The frame under a crystal puller must not rack sideways, so this brace ties a level beam to an upright post where the two meet at 90°. Both are 150 mm square tube with 8 mm walls and lie in one plane, and the same piece has to serve upper and lower corners, left and right; 1,000 are needed a year. No side load is specified, so allow for 5% of the 15 t machine's weight, 7.4 kN, pushing at the top of a single post 1,600 mm tall, which puts 12 kN m on the corner, in a dry factory hall.

A straight brace at 45° with the same mitre at both ends fits every corner, whichever way up it is. It is sawn from 120 x 120 x 6 mm tube in S235, which welds readily to the frame and is painted with it.

Its centre line meets each member 255 mm from the corner, so it passes the corner at 255 x sin 45° = 180 mm. The 12 kN m then puts 67 kN along the brace. Over about 2,640 mm² of tube wall that is 25 MPa, far below the steel's 235 MPa.

Tube 120 mm wide stands 15 mm inside each edge of the 150 mm members, which leaves room for a fillet weld all round. That weld also closes both ends, so the inside needs no paint.

CAD program (OpenSCAD, mm):

```openscad
// Knee.

$fn = 96;

BRACE = 120;
BRACE_WALL = 6;
KNEE_RUN = 255;

run = KNEE_RUN;
lean = 45;

module oblong(w, h, r) {
    offset(r) offset(delta = -r) square([w, h], center = true);
}

// Saws a bar that lies along z at 0 and at length; a mitre moves the cut by its tangent times x.
module mitred(size, length, start, end) {
    a = size * tan(start);
    b = size * tan(end);
    intersection() {
        children();
        rotate([90, 0, 0])
            linear_extrude(2 * size, center = true)
                polygon([[-size, -a], [size, a], [size, length + b], [-size, length - b]]);
    }
}

// Rectangular tube along z.
module hollow_section(w, h, wall, length, start, end) {
    over = 2 * w;
    corner = 2 * wall;
    mitred(w / 2 + 1, length, start, end)
        translate([0, 0, -over])
            linear_extrude(length + 2 * over)
                difference() {
                    oblong(w, h, corner);
                    oblong(w - 2 * wall, h - 2 * wall, corner - wall);
                }
}

hollow_section(BRACE, BRACE, BRACE_WALL, run / sin(lean), lean, lean - 90);
```
